Gear for the top of a mower's steering pin. It turns the pin 90° each way and carries a magnet that shows when the wheel has dropped.

Heights are from the gear's underside, radii from the pin's axis.
- Pin: 14.96 mm with two flats 12 apart; a circlip sits on top of the gear at 11.
- Pinion: brass, 17 teeth, module 1.5, 20°, axis 38.25 mm away, spanning -2 to 8.
- Ring magnet: 22 inside, 36 outside, 4 thick; its underside at 3.
- A Hall switch above, from radius 11.5 to 19.5, its underside at 9.
- When the mower is lifted, gear and pin drop 5 mm onto a housing nose 36 across. They can also drop on a steep climb, when the mower's nose rises with the wheels still down and steering.

Torque is 1.6 N m, 4 at peak. The place is dry and gets no regular greasing. 3,000 a year.

The centre distance and the pinion fix 34 teeth. At 4 N m the tooth force is 4/0.0255 = 157 N, and on 8 mm of face that is about 35 MPa at the root. Acetal takes that, runs without grease on a metal pinion, and lets one moulding include the magnet's seat. Dropped, the gear meets only 5 mm of the pinion, and 4 N m would give 56 MPa. That is too near acetal's yield of about 65 for teeth that are loaded both ways. So while the Hall switch reports a drop, the steering motor must be held to 2.5 N m. That keeps the root at 35 MPa, and is ample for a wheel that carries hardly any weight.

These sums leave out the notch at the tooth roots. Acetal cracks first at sharp corners, so the roots have a radius of 0.3 mm. It ends 23.92 mm from the pin's axis, and the pinion's tips come no nearer than 24.

The toothed rim is 8 mm high, level with the pinion's top and 1 mm under the Hall switch. In the middle a 20 mm hub rises to 11, up to the circlip. It clears the switch and gives the pin's flats more length. Borne evenly, peak torque would put about 27 MPa on the flats' edges. But the bore's draft opens it toward the top, so the pin bears hardest at the gear's underside. A draft of 0.55° would open it by 0.1 mm a side and put about twice that there, 55 MPa. This is too near acetal's yield for a joint that is loaded both ways. So the bore has a draft of only 0.1°, which opens it by 0.02 mm a side and gives about 33 MPa. The mould's core is polished lengthwise there, so that the gear still slides off.

The magnet lies in a ring-shaped pocket over a 3 mm floor. Six small ribs on the pocket's inner wall are 0.2 mm proud of the magnet's bore. They crush as it is pushed in, so no glue is needed and the magnet's tolerance hardly matters. The pocket also leaves about 3 mm of wall under the teeth, which keeps the moulding's thickness even.

CAD program (build123d, mm):

```python
"""Steering gear."""

from math import acos, atan2, copysign, cos, degrees, pi, radians, sin, tan
from build123d import *

SIDES = (-1, 1)
WALL = 3
BORE_DRAFT = 0.1  # degrees; more would leave the pin's flats bearing at one end
COVE = 1.5


def box(x0, x1, y0, y1, r=0):
    return [(x0, y0, r), (x1, y0, r), (x1, y1, r), (x0, y1, r)]


def polar(r, angle):
    return r * cos(radians(angle)), r * sin(radians(angle))


def ring_of(r, count, first=0):
    return [polar(r, first + 360 * k / count) for k in range(count)]


KINGPIN_D = 15
KINGPIN_FLATS = 12
MODULE = 1.5
GEAR_TEETH = 34
GEAR_W = 8
GEAR_HUB = 11
BACKLASH = 0.3
TOOTH_ROOT = 0.3  # radius at the feet of the teeth; it ends below the pinion's tips
RING_BORE = 22
RIB_D = 1.6
RIB_CRUSH = 0.2


def outline(corners, inset=0, z=0, plane=Plane.XY):
    """A closed wire through corners (x, y, radius), moved inward by inset."""
    points = [Vector(c[0], c[1], z) for c in corners]
    sense = copysign(1, sum(a.X * b.Y - a.Y * b.X for a, b in zip(points, points[1:] + points[:1])))
    bends = []
    for k, corner in enumerate(corners):
        come, go = (points[k] - points[k - 1]).normalized(), (points[(k + 1) % len(points)] - points[k]).normalized()
        turn = atan2(come.cross(go).Z, come.dot(go)) * sense
        tip = points[k] + Vector(-come.Y - go.Y, come.X + go.X) * (sense * inset / (1 + come.dot(go)))
        r = max(corner[2] - copysign(1, turn) * inset, 0.3) if len(corner) > 2 and corner[2] else 0
        run = r * tan(abs(turn) / 2)
        bends.append([tip - come * run, tip + (go - come).normalized() * (r / cos(turn / 2) - r), tip + go * run] if r else [tip])
    edges = []
    for bend, following in zip(bends, bends[1:] + bends[:1]):
        edges += [Edge.make_three_point_arc(*bend)] if len(bend) == 3 else []
        edges.append(Edge.make_line(bend[-1], following[0]))
    return plane.from_local_coords(Wire(edges))


def prism(corners, z0, z1, inset=0, draft=0, plane=Plane.XY):
    """An outline drawn from z0 to z1, narrowing on its way by the draft."""
    start = outline(corners, inset, z0, plane)
    if not draft:
        return Solid.extrude(Face(start), plane.z_dir * (z1 - z0))
    end = outline(corners, inset + abs(z1 - z0) * tan(radians(draft)), z1, plane)
    if len(start.edges()) > len(corners):
        return Solid.make_loft([start, end], ruled=True)
    walls = [Face(Wire.make_polygon([a @ 0, a @ 1, b @ 1, b @ 0])) for a, b in zip(start.edges(), end.edges())]
    return Solid(Shell([Face(start), *walls, Face(end)]))


def spun(section, inset=0, angle=360):
    """A section (radius, z, corner radius) turned about z."""
    return Solid.revolve(Face(outline(section, inset, plane=Plane.XZ)), angle, Axis.Z)


def peg(at, d, z0, z1, draft=0, plane=Plane.XY):
    """A round post, d across at z0, narrowing toward z1 by the draft."""
    base = Plane(plane.from_local_coords((at[0], at[1], z0)), x_dir=plane.x_dir, z_dir=plane.z_dir * copysign(1, z1 - z0))
    if not draft:
        return Solid.make_cylinder(d / 2, abs(z1 - z0), base)
    return Solid.make_cone(d / 2, d / 2 - abs(z1 - z0) * tan(radians(draft)), abs(z1 - z0), base)


def flatted(d, flats, z0, z1, sides=SIDES, draft=0):
    """A round with flats across y."""
    return peg((0, 0), d, z0, z1, draft).cut(*[prism(box(-d, d, s * flats / 2, s * d), z0, z1, 0, -draft) for s in sides]).solids()[0]


STEM_R = (KINGPIN_D - 0.04) / 2


def gear_outline(teeth):
    """Involute teeth of 20 degrees, one of them on -y."""
    pitch = MODULE * teeth / 2
    base, root, tip = pitch * cos(radians(20)), pitch - 1.25 * MODULE, pitch + MODULE
    involute = lambda r: degrees(tan(acos(min(base / r, 1))) - acos(min(base / r, 1)))
    half = lambda r: degrees((pi * MODULE / 2 - BACKLASH / 2) / 2 / pitch) + involute(pitch) - involute(r)
    start, edges = max(base, root), []
    for k in range(teeth):
        middle, step = -90 + 360 * k / teeth, 360 / teeth
        flank = lambda s: [Vector(*polar(r, middle + s * half(r))) for r in (start, (start + tip) / 2, tip)]
        rising, falling = flank(-1), flank(1)[::-1]
        feet = [Vector(*polar(root, middle + a)) for a in (-half(start), half(start), step - half(start))]
        edges += [Edge.make_line(feet[0], rising[0]), Edge.make_three_point_arc(*rising), Edge.make_line(rising[-1], falling[0]), Edge.make_three_point_arc(*falling), Edge.make_line(falling[-1], feet[1]), Edge.make_line(*feet[1:])]
    return Face(Wire(edges))


with BuildPart() as gear:
    with BuildSketch() as rim:
        add(gear_outline(GEAR_TEETH))
        fillet([v for v in rim.vertices() if Vector(v.X, v.Y).length < MODULE * (GEAR_TEETH / 2 - 1.2)], TOOTH_ROOT)
    extrude(amount=GEAR_W)
    add(spun([(RING_BORE / 2 - 0.2, GEAR_W + 1), (RING_BORE / 2 - 0.1, WALL), (20.6, WALL, COVE), (20.8, GEAR_W + 1)]), mode=Mode.SUBTRACT)
    add([peg(p, RIB_D, WALL, GEAR_W, 1) for p in ring_of((RING_BORE - RIB_D) / 2 + RIB_CRUSH, 6)])  # crush ribs grip the magnet
    add(peg((0, 0), RING_BORE - 2, GEAR_W, GEAR_HUB, 1))
    add(flatted(2 * STEM_R + 0.06, KINGPIN_FLATS + 0.06, 0, GEAR_HUB, draft=-BORE_DRAFT), mode=Mode.SUBTRACT)

result = gear.part
```
